Where a robot's cables leave a joint, they must be gripped so that twist stays in the free length beyond.

- The bundle lies flat on a foam pad, 25 mm wide and 11 mm high, three lines deep. The lines must not spread or climb over one another.
- The pad is 6 mm thick when free, and grips well when squeezed by a third.
- The seat is the flat back of an aluminium actuator cover, 3.5 mm thick, which can be threaded M3. There is 80 mm of free width across the bundle.
- A housing closes over it; the part may stand at most 17 mm above the seat.
- Cable sheaths are thin, so no sharp edge may press into them.
- It must come off with a hand tool for a cable change.
- Load: small pulls as the joint turns; some grease and oil mist.
- 600 pieces a year.

A squeezed pad of 4 mm and a bundle of 11 mm ask for 15 mm inside, and 17 is the limit outside. That allows a thin strong strip and rules out a plastic clamp with a thick bridge. I use 1 mm stainless sheet: the saddle is then 16 mm high, and needs no plating on its cut edges.

The strip is 10 mm wide, laser cut flat and bent four times into a hat, with 1 mm inner radii. Its inside width is 25 mm, the same as the bundle's, so the lines can't spread and lie lower, which would slacken the grip. Each foot has a 3.4 mm hole 20.5 mm from the middle. That is 7 mm outside the upright leg, so an M3 head and a straight key clear it. At 600 a year this needs no tool of its own.

Laser cutting leaves the strip's long edges square, and the pad would press the thin sheaths against them. So both long edges are deburred and rounded to a 0.3 mm radius on the side that faces the cables, while the blank is still flat.

The part in CadQuery (millimetres):

```python
"""Harness saddle."""

import cadquery as cq

SADDLES = {25: 11, 21: 11, 17: 11, 13: 11, 18: 4}
SADDLE_T, SADDLE_SCREW, SADDLE_FOOT, SADDLE_STRIP, SADDLE_EDGE = 1, 8, 12.5, 10, 0.3
PAD_T = 4
CLEAR = {2.5: 2.9, 3: 3.4, 4: 4.5, 5: 5.5, 6: 6.6}


def saddle_screws(width, y=0):
    return [(k * (width / 2 + SADDLE_SCREW), y) for k in (-1, 1)]


def make_harness_saddle(width):
    w, t, h, foot = width / 2, SADDLE_T, PAD_T + SADDLES[width], width / 2 + SADDLE_FOOT
    outer = [(foot, 0), (foot, t), (w + t, t), (w + t, h + t)]
    inner = [(w, h), (w, 0)]
    back = lambda points: [(-x, z) for x, z in points[::-1]]
    strip = (
        cq.Workplane("XZ")
        .polyline([*outer, *back(outer), *back(inner), *inner])
        .close()
        .extrude(SADDLE_STRIP / 2, both=True)
    )
    # the bends: t in the hollow corners, 2 * t around them
    strip = (
        strip.edges("|Y")
        .filter(lambda e: abs(e.Center().x) < foot - t and t / 2 < e.Center().z < h + t / 2)
        .fillet(t)
    )
    strip = (
        strip.edges("|Y")
        .filter(lambda e: abs(e.Center().x) < foot - t and not t / 2 < e.Center().z < h + t / 2)
        .fillet(2 * t)
    )
    screws = cq.Workplane("XY").pushPoints(saddle_screws(width)).circle(CLEAR[3] / 2).extrude(t)
    return (
        strip.cut(screws)
        .edges("|X")
        .filter(lambda e: abs(e.Center().z - h) < t / 4)
        .fillet(SADDLE_EDGE)  # both long edges on the cables' side; the rounding follows the bends from foot to foot
    )


result = make_harness_saddle(25)
```
